Microplates and tip racks on a pipetting deck rest in a nest that stands on two legs, 118 mm apart, above a base plate. Each leg fills the 37 mm between the base's top and the nest's underside, both 98 deep, and is held by M4 countersunk screws at 13 mm either side of its middle, which reach 6 mm into it from below and 5 mm from above. A row of eight tips, 63 mm long and parallel to the leg, is pressed on with 160 N as close as 9.5 mm to the leg's plane, so one leg can take 147 N; spills are wiped off, and 1,200 legs are needed a year.

With 147 N to carry, the screws and the width of support decide the shape, not strength. The leg is milled from 6061. It is 12 thick, which leaves 4 mm of metal beside an M4 thread.

Top and bottom flanges are 80 wide, so the 63 mm row of tips always presses inside the support and can't rock the nest. Between them the leg narrows to 40, as the middle needs no more. Slopes 5 mm high lead from flange to waist, with 3.5 mm inside radii for the cutter.

Two 4.5 mm holes cross the waist 13.5 above the base. The threaded holes from below end at 9 mm, so 2.2 mm of metal remains between them. Through the holes the section is (40 - 9) x 12 = 372 mm², and the stress is 0.4 MPa.

The part in CadQuery (millimetres):

```python
"""Middle leg."""

import math
import cadquery as cq

CORNER = 3.5
BASE_T = 6
LEG_T, LEG_HALF, LEG_WAIST, LEG_FLANGE, LEG_SLOPE = 12, 40, 20, 5, 5
LOW, MIDDLE = 27, 37  # legs
LEG_EYES = (4.5, 14, LOW / 2)  # two holes through each waist: d, y, z
PITCH = {3: 0.5, 4: 0.7, 5: 0.8, 6: 1, 12: 1, 16: 1}
CORE = {3: 2.5, 4: 3.3, 5: 4.2, 6: 5}
SCREW_D, SCREW_LENGTH = 4, 12


def both(size):
    return -size, size


LEG_HOLES = [(0, y) for y in both(13)]


def mirrored(half):
    """A whole outline from its right half, which runs upward."""
    return half + [(-u, v) for u, v in reversed(half) if u]


def thread(body, face, points, d, engaged):
    """Blind tapped holes with room for the screw's tip and for the tap."""
    depth = math.ceil(2 * (engaged + 1.5 * PITCH[d] + 0.1)) / 2
    core_depth = depth + math.ceil(3 * PITCH[d] + 0.2) / 2
    for diameter, deep in ((d, depth), (CORE[d], core_depth)):
        body = body.faces(face).workplane(origin=(0, 0, 0)).pushPoints(points).hole(diameter, deep)
    return body


height = MIDDLE

outline = mirrored([
    (LEG_HALF, 0),
    (LEG_HALF, LEG_FLANGE),
    (LEG_WAIST, LEG_FLANGE + LEG_SLOPE),
    (LEG_WAIST, height - LEG_FLANGE - LEG_SLOPE),
    (LEG_HALF, height - LEG_FLANGE),
    (LEG_HALF, height),
])

part = (
    cq.Workplane("YZ")
    .polyline(outline)
    .close()
    .extrude(LEG_T / 2, both=True)
    .edges("|X")
    .filter(lambda e: abs(abs(e.Center().y) - LEG_WAIST) < 0.01)
    .fillet(CORNER)
    .faces(">X")
    .workplane(origin=(0, 0, 0))
    .pushPoints([(y, LEG_EYES[2]) for y in both(LEG_EYES[1])])
    .hole(LEG_EYES[0])
)

for face in ("<Z", ">Z"):
    part = thread(part, face, LEG_HOLES, SCREW_D, SCREW_LENGTH - BASE_T)

result = part
```
